Design a rotor that lifts 0.13 N at about 5,200 rpm, clockwise from above, for a toy flown near children. It must steady itself by rocking freely, and no blade tip may be exposed.

Datum: the rock axis, x along it, z up. The shaft's head has two Ø1.3 pegs on this axis, 10 mm from tip to tip, and a Ø3.4 dome between them. Two wings, 1.2 mm wide, reach 3.9 mm along y with their tops 0.87 mm up. The one at +y is centred on x = +0.7, and the other follows after half a turn. They must stop the rocking at 15° each way. A second shaft has its wings at x = −0.7; this rotor must not fit there.

The neighbouring rotor leaves room for Ø92. At most it lifts 0.18 N, and it takes 6 mN m when blocked. A child refits it without tools after a crash. Our tools have no slides; 200,000 a year.

Polypropylene is light, and it bends in a crash instead of breaking. One injection shot makes the whole rotor.

A ring, 90 mm across, 2.8 mm high and 0.7 mm thick, runs round the blade tips and adds the inertia that steadies the disc. At 24.5 m/s its hoop stress is only ρv² = 900 × 24.5² = 0.5 MPa. Its height covers the tips: the blades are about 2.6 mm high where they meet it, so their corners lie about 0.1 mm inside its edges. A 2.2 mm ring would leave them about 0.2 mm proud above and below. Two blades, up to 13 mm in chord (12 mm seen from above), stand square to the rock axis, and two 0.8 mm spokes lie along it.

The centre is a 10 mm square frame, hollow from below. Slots in its walls take the pegs and the torque. Two pairs of jaws hang from the roof with a 0.7 mm throat, so each jaw springs 0.3 mm to pass a peg. Windows above them let the mould form the barbs without slides.

The roof meets the wings at 15°. Two ribs fill the places where the other shaft's wings would be.

The model, in CadQuery:

```python
"""Left rotor. The origin is the middle of the ring, 0.9 mm above the rock axis; x runs along that axis and z up."""

from math import radians, tan
import cadquery as cq

LEFT, RIGHT = -1, 1  # the toy's two rotors; also the two ways along x
SIDES = (LEFT, RIGHT)
DRAFT = 0.65
HAND = {LEFT: 1, RIGHT: -1}  # 1: it turns clockwise from above
RING_D, RING_H, RING_T = 90, 2.8, 0.7  # its height covers the corners of the blades' tips
RING_PADS, RING_PAD_D = 12, 1
SPOKE_D, SPOKE_Z = 0.8, 0.4
BLADE_T, BLADE_CAMBER = 0.7, 0.06
BLADE = [(4.5, 8.2, 16), (12, 10, 22), (22, 12, 23), (33, 11.5, 21), (40, 9.6, 18), (45, 7.5, 12)]  # radius, chord as seen from above, pitch
EYE_W, EYE_CORNER, EYE_H, EYE_WALL = 10, 2.5, 3.4, 0.75  # the rotor's square centre frame, hollow from below
EYE_OPENING, LOBE_AT, LOBE_D = (3.6, 4.4), (1.3, 2.2), 1.8
JAW_X, JAW_T, JAW_THROAT, JAW_DROP = (1.8, 3.3), 0.8, 0.7, 1.6  # two pairs of jaws snap over the pegs
KEY_X, KEY_Y = (0.4, 1.2), 3.2  # two ribs that meet the other shaft's wings, so that a rotor fits only its own
PEG_D, PEG_Z, PEG_PLAY = 1.3, -0.9, 0.2
PEG_SEAT_Z = PEG_Z + PEG_PLAY / 2  # lift draws the jaws' lips against the pegs, and the wings are set for that place
BARB_Z = PEG_SEAT_Z - ((PEG_D + PEG_PLAY) ** 2 - JAW_THROAT**2) ** 0.5 / 2  # the jaws' lips lie on the circle of the pegs' seat


def blade_line(station, hand, lift=0):
    """Trailing edge, middle and leading edge of the blade on +y, as (x, z). hand is 1 where the rotor turns clockwise from above."""
    _, chord, pitch = station
    rise = chord / 2 * tan(radians(pitch))
    camber = BLADE_CAMBER * chord
    return [(-hand * chord / 2, lift - rise), (0, lift + camber), (hand * chord / 2, lift + rise)]


def eye_outline(hand, inset=0):
    diagonal = f"({hand},-1,0)"
    return (
        cq.Sketch()
        .rect(EYE_W - 2 * inset, EYE_W - 2 * inset)
        .vertices(f">{diagonal} or <{diagonal}")
        .fillet(EYE_CORNER - inset)
    )


hand = HAND[LEFT]

roof, seat = EYE_H / 2 - EYE_WALL, (PEG_D + PEG_PLAY) / 2
sections = []
for station in BLADE:
    top, under = blade_line(station, hand, BLADE_T / 2), blade_line(station, hand, -BLADE_T / 2)
    section = (
        cq.Workplane("XZ", origin=(0, station[0], 0))
        .moveTo(*top[0])
        .threePointArc(top[1], top[2])
        .lineTo(*under[2])
        .threePointArc(under[1], under[0])
        .close()
    )
    sections.append(section.val())
blade = cq.Workplane(obj=cq.Solid.makeLoft(sections)).intersect(
    cq.Workplane("XY").circle((RING_D - RING_T) / 2).extrude(10, both=True)
)

disc = (
    cq.Workplane("XY")
    .circle(RING_D / 2)
    .circle(RING_D / 2 - RING_T)
    .extrude(RING_H / 2, both=True)
    .polarArray(RING_D / 2 - RING_T + 0.1, 180 / RING_PADS, 360, RING_PADS)
    .circle(RING_PAD_D / 2)
    .extrude(RING_H / 2, both=True)
)
spoke = cq.Workplane("YZ", origin=(0, 0, SPOKE_Z)).circle(SPOKE_D / 2).extrude((RING_D - RING_T) / 2, both=True)
disc = disc.union(spoke)
for face_z in (-EYE_H / 2, EYE_H / 2):
    disc = disc.union(
        cq.Workplane("XY", origin=(0, 0, SPOKE_Z))
        .placeSketch(eye_outline(hand))
        .extrude(face_z - SPOKE_Z, taper=DRAFT)
    )
disc = disc.union(blade).union(blade.rotate((0, 0, 0), (0, 0, 1), 180))
disc = disc.cut(
    cq.Workplane("XY", origin=(0, 0, roof)).placeSketch(eye_outline(hand, EYE_WALL)).extrude(-EYE_H)
)

key = cq.Workplane("XY", origin=(-hand * sum(KEY_X) / 2, KEY_Y, -EYE_H / 2)).box(
    KEY_X[1] - KEY_X[0], EYE_W / 2 - EYE_WALL / 2 - KEY_Y, EYE_H - EYE_WALL, centered=(True, False, False)
)
disc = disc.union(key).union(key.rotate((0, 0, 0), (0, 0, 1), 180))

# the jaws hang from the roof, under windows through which the mould forms their barbs
barb, ledge, foot = JAW_THROAT / 2, BARB_Z, PEG_SEAT_Z - JAW_DROP
jaws = (
    cq.Workplane("YZ", origin=(JAW_X[0], 0, 0))
    .polyline([(barb, ledge), (barb, ledge - 0.2), (seat, foot), (seat + JAW_T, foot), (seat + JAW_T, roof), (seat, roof), (seat, ledge)])
    .close()
    .extrude(JAW_X[1] - JAW_X[0])
    .mirror("XZ", union=True)
    .mirror("YZ", union=True)
)
disc = disc.union(jaws)
opening = (
    cq.Sketch()
    .rect(*EYE_OPENING)
    .rect(2 * JAW_X[1] + 0.2, 2 * seat)
    .rarray(2 * LOBE_AT[0], 2 * LOBE_AT[1], 2, 2)
    .circle(LOBE_D / 2)
)
disc = disc.cut(cq.Workplane("XY", origin=(0, 0, roof)).placeSketch(opening).extrude(EYE_WALL))

# the pegs' seats, open downward in the eye's wall, carry the torque
disc = disc.cut(
    cq.Workplane("YZ", origin=(0, 0, PEG_SEAT_Z)).circle(seat).extrude((EYE_W + 0.2) / 2, both=True)
)
disc = disc.cut(
    cq.Workplane("XY")
    .pushPoints([(side * (EYE_W - EYE_WALL) / 2, 0, PEG_SEAT_Z - 1) for side in SIDES])
    .box(EYE_WALL + 0.2, 2 * seat, 2)
)

result = disc
```
